- Keeps the winding of a servo motor from touching the steel of one stator slot.
- The slot, measured from the shaft axis: floor at 33.4 mm with 0.8 mm corners; straight flanks beside teeth 5.6 mm wide, at 30° to each other; shoes that close it from 24.3 mm inward to a mouth 2.4 mm wide at 23.6 mm.
- The stack is 55 mm long. An insulator 3 mm thick lies on each end, and its heads overhang the slot's flanks by 0.25 mm.
- A winding needle enters through the mouth, and the wire fills most of the slot, so every tenth of thickness costs copper.
- After winding, a plastic wedge with a cap 6 mm wide slides in behind the mouth, shuts it and laps the lining's edges.
- 310 V drive; at least 2.5 mm of surface path from wire to steel at the ends; around 140 °C; varnished afterwards.
- 240,000 a year.

Thin film takes the least room from the copper, so the liner is 0.25 mm PEN, die-cut flat and folded hot to the slot's shape. A moulded lining would need thicker walls to fill over this length.

It is 60.5 mm long and stands 2.75 mm out at each end. With its own thickness that gives 3 mm of surface path. It also stays below the 3 mm insulators, so their heads close over its ends and it cannot slide out.

At the mouth the film folds inward over the backs of both shoes and stops 1.3 mm from the centre line. All but 0.1 mm of the steel there is covered, and the 2.6 mm opening is slightly wider than the slot's own 2.4 mm, so the needle doesn't catch the edges. At 140 °C plain PET would be 10 °C past its limit: that film is usually rated for 130 °C (class B). PEN is rated for 155 °C (class F), which leaves 15 °C in hand, and at the same thickness it takes no more room from the copper. It costs more than PET and must be folded hotter. Before the liner is made, the film's life must be proved by test.

The part in CadQuery (millimetres):

```python
"""Slot liner. Insulating film, folded to the slot that lies along x; z = 0 is the front of the stack."""

import math
import cadquery as cq

SHEET = 0.5
SHEETS = 110
STACK_L = SHEET * SHEETS
SLOTS = 12
HALF_SLOT = math.radians(180 / SLOTS)
TOOTH_W = 5.6
SLOT_MOUTH = 2.4
SLOT_NECK = 23.6
SLOT_FROM = 24.3
SLOT_TO = 33.4
SLOT_R = 0.8
LINER_T = 0.25  # PEN film, class F (155 C)
LINER_OUT = 2.75  # 3 mm of creepage from wire to steel at each end
LINER_MOUTH = 2.6  # between its two edges, which are folded over the backs of the teeth's shoes


def slot_half_width(x, lining=0):
    """Half the width of a stator slot at x along its middle line, inside a lining."""
    return x * math.tan(HALF_SLOT) - (TOOTH_W / 2 + lining) / math.cos(HALF_SLOT)


SHOE_SLOPE = (SLOT_FROM - SLOT_NECK) / (slot_half_width(SLOT_FROM) - SLOT_MOUTH / 2)


def shoe_back(y, lining=0):
    """The x of the back of a tooth's shoe at y across the slot, inside a lining."""
    return SLOT_NECK + (y - SLOT_MOUTH / 2) * SHOE_SLOPE + lining * math.hypot(1, SHOE_SLOPE)


def liner_face(lining):
    """The corners of one face of the film, from edge to edge: the mouth, the shoe's root, the floor, and back."""
    # the film's edges are square to the backs of the shoes
    mouth = LINER_MOUTH / 2 - (lining - LINER_T / 2) * SHOE_SLOPE / math.hypot(1, SHOE_SLOPE)
    root = slot_half_width(shoe_back(0, lining), lining) / (1 - SHOE_SLOPE * math.tan(HALF_SLOT))
    side = [(shoe_back(y, lining), y) for y in (mouth, root)]
    side.append((SLOT_TO - lining, slot_half_width(SLOT_TO - lining, lining)))
    return side + [(x, -y) for x, y in side[::-1]]


outside = liner_face(0)
inside = liner_face(LINER_T)
liner = (
    cq.Workplane("XY", origin=(0, 0, -LINER_OUT))
    .polyline(outside + inside[::-1])
    .close()
    .extrude(STACK_L + 2 * LINER_OUT)
)

# the folds
for face, radius in ((outside, SLOT_R), (inside, SLOT_R - LINER_T)):
    for x, y in face[1:-1]:
        liner = liner.edges(cq.selectors.NearestToPointSelector((x, y, STACK_L / 2))).fillet(radius)

result = liner
```
